We need the palm-side cover of a left prosthetic hand, 150 a year. x runs to the fingers from the forearm's front edge, z to the thumb, -y to the palm.

It fixes to an aluminium chassis with M2 screws at (x, z) = (55, -7.5), (67, -1.5) and (84, 18). The chassis' underside is at y -19 up to x 70, between z -11.5 and 7, at y -15 beside that as far as z -23.5, and at y -7.6 beyond x 70. The back cover meets it at y 2.

Four fingers, 17.6 mm wide, swing from knuckles at x 119 to 124, z 23, 3, -17 and -37. Behind each knuckle the finger's drive, 14 mm wide, stands on the chassis with its underside at y -3.5. The thumb, about 34 mm thick, folds in along the palm's edge. Its bracket, the metacarpal, swings about an axis along x at y -10, z 17, and reaches to x 80. A rubber sleeve grips the rear rim with a bead 1.3 mm wide at x 40.8; a glued rubber pad covers the front. A 3 mm pin is fitted from the little-finger side at x 40.5, y 0.

Grip can press about 160 N on the palm. Stay within y -35 and 95 mm of width.

The form is curved everywhere, with hollows for fingers and thumb, and 150 a year don't pay for a mould. So it is printed in PA12, tough enough for knocks.

The wall is 1.5 mm and follows the hand's outside, 1.9 mm under it, which leaves room for the rubber. It turns inward round the swinging fingers and the thumb's bed, so those hollows have walls of their own. Four notches 14.6 mm wide let the fingers' drives through, and the thumb's corner is left open where the metacarpal swings: past z 8 up to x 67, and past z 25 up to x 81. A groove in the rear rim takes the sleeve's bead. A rib 1.6 mm wide gives the sleeve and the pad clean edges to end at, and one 1 mm wide runs across the pad.

Three 7 mm bosses stand on the chassis and take the screws. The heads sink in until 1 mm of plastic is left under them, so an M2 x 4 screw has 3 mm in the metal. A pocket fits round the deep part of the chassis with 0.3 mm a side. At its rear corner toward the little finger, from x 44 to 50, a square pocket would cut the wall down to under 0.5 mm, too thin for a sound print. So that corner slopes at 45 degrees, 2 mm each way, as far as x 51, which leaves over 1 mm. The chassis' designer is asked for a 2 mm chamfer on the lower edge there, from its rear end to x 52; with that edge square, the shell wouldn't seat. The edge stops 0.4 mm short of the back cover, and a 4 mm passage lets the pin in.

How far the thin wall gives under 160 N is to be tested.

CAD program (CadQuery, mm):

```python
"""Palm shell. Its two pale ribs stand between gaiter and pad, and across the pad."""

import math
import cadquery as cq

CUFF_FRONT = 17.5
FLEX_X = 29
STOP_RADIUS = 11.5
LOCK_PIN = 3
MOTOR_FACE = -18
HOUSING_HALF = 5.5
BLOCK_HALF = 7
BLOCK_FRONT = -10
HOUSING_TOP = 16
HOUSING_NOSE = 11.4
FOOT_Y = -5.5
FOOT_REAR = -25
FORK_OUT = 8.4
KNUCKLE_Y = 2
FINGERS = {"index": (123, 23, 6, 101), "middle": (124, 3, 9, 99), "ring": (122, -17, 12, 100), "little": (119, -37, 15, 96)}  # x, z, fan, closed by
SWING_AT = (55, -10, 17)
SWING = 6
METACARPAL = 26
METACARPAL_REACH = 19
LUG_R = 6
BELLOWS_Y, BELLOWS_FLAT, HOOPS = 5, -8.6, [(-24, 15.6), (-17, 16.2), (-10, 16.6), (-3, 16.8)]  # its underside is flat, over the index finger; x, radius
BEAD, BEAD_WIDTH = 0.7, 1.3  # the soft covers are held by beads in grooves, and pull off for service
PALM = [(CUFF_FRONT, -29.6, 29.6, -29.6, 29.6, 2, 0), (22, -29.4, 29.4, -29.6, 31, 2, -1), (30, -27, 28.5, -30.5, 35.5, 2.2, -5), (42, -25, 28.5, -35, 37, 2.5, -8),
        (55, -24.8, 29, -40, 38.5, 2.9, -7), (67, -23.6, 29.5, -44, 40.5, 3.3, 0), (82, -15.5, 29.5, -47, 40.5, 4.6, 2),
        (100, -14.2, 26.5, -48.5, 38.5, 6, 0), (114, -14, 22, -48.5, 36.5, 6, 0)]
SHELL_UNDER = 1.9
SHELL_WALL = 1.5
SHELL_REAR = 40
SPLIT_Y = 2
SHELL_GAP = 0.4
SEAM = [(43, -50), (42.5, -27), (42, -16), (43, -6), (47, 0.5), (54, 3.2), (60, 6), (64, 12), (66, 24), (67, 50)]  # x, z: the gaiter's edge
PALM_BEAD_X = 40.8  # where the gaiter's bead begins
SEAM_RIB, FRONT_RIB_X = 1.6, 97
PALM_SCREWS = [(55, -7.5), (67, -1.5), (84, 18)]  # x, z
CHASSIS_UNDER = -7.6


def block(x, y, z):
    """A box between pairs of coordinates."""
    return cq.Workplane().box(x[1] - x[0], y[1] - y[0], z[1] - z[0], centered=False).translate((x[0], y[0], z[0]))


def rod(x, y, z, diameter, length):
    """A cylinder that runs from a point toward -y."""
    return cq.Workplane("XZ", origin=(x, y, z)).circle(diameter / 2).extrude(length)


def section(x, y0, y1, z0, z1, fullness, lean):
    """The closed outline across x. Fullness 2 is an ellipse, 6 nearly square; lean slants the -y side."""
    fine = []
    for k in range(721):
        c, s = math.cos(k * math.pi / 360), math.sin(k * math.pi / 360)
        u, v = (math.copysign(abs(t) ** (2 / fullness), t) if abs(t) > 1e-9 else 0 for t in (c, s))
        fine.append((x, (y0 + y1 + (y1 - y0) * u) / 2 + lean * v * (1 - u) / 2, (z0 + z1 + (z1 - z0) * v) / 2))
    run = [0]
    for a, b in zip(fine, fine[1:]):
        run.append(run[-1] + math.dist(a, b))
    points, i = [], 0
    for k in range(28):
        s = run[-1] * k / 28
        while run[i + 1] <= s:
            i += 1
        t = (s - run[i]) / (run[i + 1] - run[i])
        points.append(cq.Vector(*(a + (b - a) * t for a, b in zip(fine[i], fine[i + 1]))))
    return cq.Wire.assembleEdges([cq.Edge.makeSpline(points, periodic=True, parameters=list(range(29)))])


def even(rows, count):
    """Rows at even steps, on curves that pass through the given ones and never overshoot them."""
    steps = [math.hypot(b[0] - a[0], sum(abs(v - u) for u, v in zip(a[1:5], b[1:5])) / 4) for a, b in zip(rows, rows[1:])]
    rates = [[(v - u) / h for u, v in zip(a, b)] for a, b, h in zip(rows, rows[1:], steps)]
    slopes = [rates[0], *([2 * p * q / (p + q) if p * q > 0 else 0 for p, q in zip(a, b)] for a, b in zip(rates, rates[1:])), rates[-1]]
    out = []
    for i in range(count):
        s, k = i * sum(steps) / (count - 1), 0
        while k < len(steps) - 1 and s > steps[k]:
            s, k = s - steps[k], k + 1
        t, h = s / steps[k], steps[k]
        out.append([(1 + 2 * t) * (1 - t) ** 2 * a + t * (1 - t) ** 2 * h * p + t * t * (3 - 2 * t) * b + t * t * (t - 1) * h * q
                    for a, b, p, q in zip(rows[k], rows[k + 1], slopes[k], slopes[k + 1])])
    return out


def palm_form(under=0.0, past=(0, 0), count=18):
    """The smooth solid through the palm's rows, or the one that lies so far under its surface. past: its first and last section move out by so much."""
    rows, laid = even(PALM, count), []
    for k, row in enumerate(rows):
        a, b = rows[max(k - 1, 0)], rows[min(k + 1, count - 1)]
        slants = [math.atan2((b[i] - a[i]) * way, b[0] - a[0]) for i, way in zip(range(1, 5), (-1, 1, -1, 1))]
        shift = under * sum(map(math.sin, slants)) / 4
        out = -past[0] if k == 0 else past[1] if k == count - 1 else None
        shift = out if out else shift
        sides = [row[i] - way * (under - shift * math.sin(slant)) / math.cos(slant) for i, way, slant in zip(range(1, 5), (-1, 1, -1, 1), slants)]
        laid.append(section(row[0] + shift, *sides, *row[5:]))
    return cq.Workplane(obj=cq.Solid.makeLoft(laid))


def seam_strip(y):
    """The strip along the seam, on its right, run through the hand between two heights."""
    line = cq.Edge.makeSpline([cq.Vector(x, z, 0) for x, z in SEAM])
    near, far = [], []
    for k in range(25):
        p, way = line.positionAt(k / 24), line.tangentAt(k / 24)
        near.append((p.x, p.y))
        far.append((p.x + way.y * SEAM_RIB, p.y - way.x * SEAM_RIB))
    return (
        cq.Workplane("XZ", origin=(0, y[1], 0))
        .spline(near)
        .lineTo(*far[-1])
        .spline(far[-2::-1], includeCurrent=True)
        .close()
        .extrude(y[1] - y[0])
    )


KNUCKLES = [cq.Location((x, KNUCKLE_Y, z), (0, 1, 0), fan) for x, z, fan, _ in FINGERS.values()]
SWING_DRIVE = cq.Location(cq.Plane(SWING_AT, (0, 0, 1), (-1, 0, 0)))
METACARPAL_AT = SWING_DRIVE * cq.Location((0, 0, 0), (0, 0, 1), -SWING)
THUMB_DRIVE = METACARPAL_AT * cq.Location(cq.Plane((METACARPAL, 0, -METACARPAL_REACH), (0, 0, 1), (0, 1, 0)))

SWING_SEAT_Y = SWING_AT[1] + FOOT_Y
STEP = (64, 70)
CRADLE_REAR = 40
CRADLE_Z = (-11.5, 7)
CRADLE_UNDER = SWING_SEAT_Y - 3.5
CRADLE_EDGE, CRADLE_EDGE_END = 2, 51  # the chassis' lower edge toward the little finger needs a chamfer of so much, to just past this x


def chassis_under(x):
    return CRADLE_UNDER if x < STEP[1] else CHASSIS_UNDER


def cradle_room():
    """Room for the deep part of the chassis. Its rear corner slopes to suit the chamfer asked of the chassis, and so keeps the wall there over 1 mm thick."""
    side, past = CRADLE_Z[0] - 0.3, CRADLE_EDGE + 1
    slope = (
        cq.Workplane("YZ", origin=(CRADLE_REAR, 0, 0))
        .polyline([(CRADLE_UNDER - 1, side - 1), (CRADLE_UNDER + past, side - 1), (CRADLE_UNDER - 1, side + past)])
        .close()
        .extrude(CRADLE_EDGE_END - CRADLE_REAR)
    )
    return block((CRADLE_REAR + 3.5, STEP[1] + 0.3), (CRADLE_UNDER, 0), (side, CRADLE_Z[1] + 0.3)).cut(slope)


def finger_room(grow):
    """Where the fingers swing, and the wall behind it."""
    room = cq.Workplane()
    for n, k in enumerate(KNUCKLES):
        swing = block((BLOCK_FRONT - 2 - grow, 30), (-40, 9 + grow), (-10.2 - grow - 9 * (n == 3), 11.5 + grow + 8 * (n == 0)))
        room.add(swing.val().moved(k))
    return room


def housing_room():
    room = cq.Workplane()
    for k in KNUCKLES:
        foot = block((FOOT_REAR - 1, BLOCK_FRONT + 0.3), (FOOT_Y - 0.2, HOUSING_TOP + 0.3), (-BLOCK_HALF - 0.3, BLOCK_HALF + 0.3))
        housing = block((MOTOR_FACE, HOUSING_NOSE + 0.3), (FOOT_Y, HOUSING_TOP + 0.3), (-HOUSING_HALF - 0.3, HOUSING_HALF + 0.3))
        room.add(foot.val().moved(k)).add(housing.val().moved(k))
    return room


def swing_room(rear, back):
    """Where the metacarpal swings."""
    room = cq.Workplane()
    for front, low in ((FORK_OUT + 4, -FORK_OUT - 0.6), (METACARPAL_REACH, FORK_OUT - 1)):
        room.add(block((rear, SWING_AT[0] + front), (-40, back), (SWING_AT[2] + low, 60)))
    return room


def thumb_bed(grow):
    """The hollow at the palm's edge in which the thumb lies."""
    bed = (
        cq.Workplane("YZ", origin=(8 + grow, BELLOWS_Y, 0))
        .circle(HOOPS[-1][1] + 0.3 + grow)
        .extrude(-60)
        .cut(block((-60, 20), (-30, BELLOWS_FLAT - 0.3 - grow), (-30, 30)))
    )
    return cq.Workplane(obj=bed.val().moved(THUMB_DRIVE))


def gaiter_bead(grow=0.0):
    """All that lies outside the floor of the groove round the palm shell's rear rim."""
    band = block((PALM_BEAD_X - grow, PALM_BEAD_X + BEAD_WIDTH + grow), (-50, -4 + grow), (-60, SWING_AT[2] - FORK_OUT - 0.6 + grow))
    return band.cut(palm_form(SHELL_UNDER + BEAD + grow, (1, 1)))


def hand_case():
    """Palm shell and back shell before they are parted."""
    room = (
        palm_form(SHELL_UNDER + SHELL_WALL, (1, -SHELL_WALL))
        .cut(finger_room(SHELL_WALL).add(thumb_bed(SHELL_WALL)).add(gaiter_bead(1.3)))
    )
    return (
        palm_form(SHELL_UNDER)
        .cut(room)
        .cut(finger_room(0).add(thumb_bed(0)).add(gaiter_bead(0.03)).add(block((0, SHELL_REAR), (-50, 50), (-60, 60))))
    )


PALM_SCREW_SEAT = 1.0

inside = palm_form(SHELL_UNDER + 0.6, (1, 1))

ribs = (
    seam_strip((-50, -4))
    .union(block((FRONT_RIB_X, FRONT_RIB_X + 1), (-50, 0), (-34, 24)))
    .intersect(palm_form(0.4))
    .cut(inside)
    .cut(block((0, FRONT_RIB_X - 1), (-50, 0), (SWING_AT[2] - FORK_OUT - 0.6, 60)))
)

shell = (
    hand_case()
    .cut(housing_room().add(block((0, 150), (SPLIT_Y - SHELL_GAP, 50), (-60, 60))))
    .union(ribs)
)
for x, z in PALM_SCREWS:
    shell = shell.union(rod(x, chassis_under(x), z, 7, 20).intersect(inside))

shell = (
    shell.cut(cradle_room())
    .cut(swing_room(0, 10).add(block((0, SWING_AT[0] + METACARPAL_REACH + LUG_R + 1), (-40, 10), (SWING_AT[2] + FORK_OUT, 60))))
    .cut(thumb_bed(0))
    .cut(cq.Workplane("XY", origin=(FLEX_X + STOP_RADIUS, 0, 0)).circle((LOCK_PIN + 1) / 2).extrude(-50))
)
for x, z in PALM_SCREWS:
    shell = shell.cut(rod(x, 0, z, 2.3, 30)).cut(rod(x, chassis_under(x) - PALM_SCREW_SEAT, z, 4.2, 30))

result = shell
```
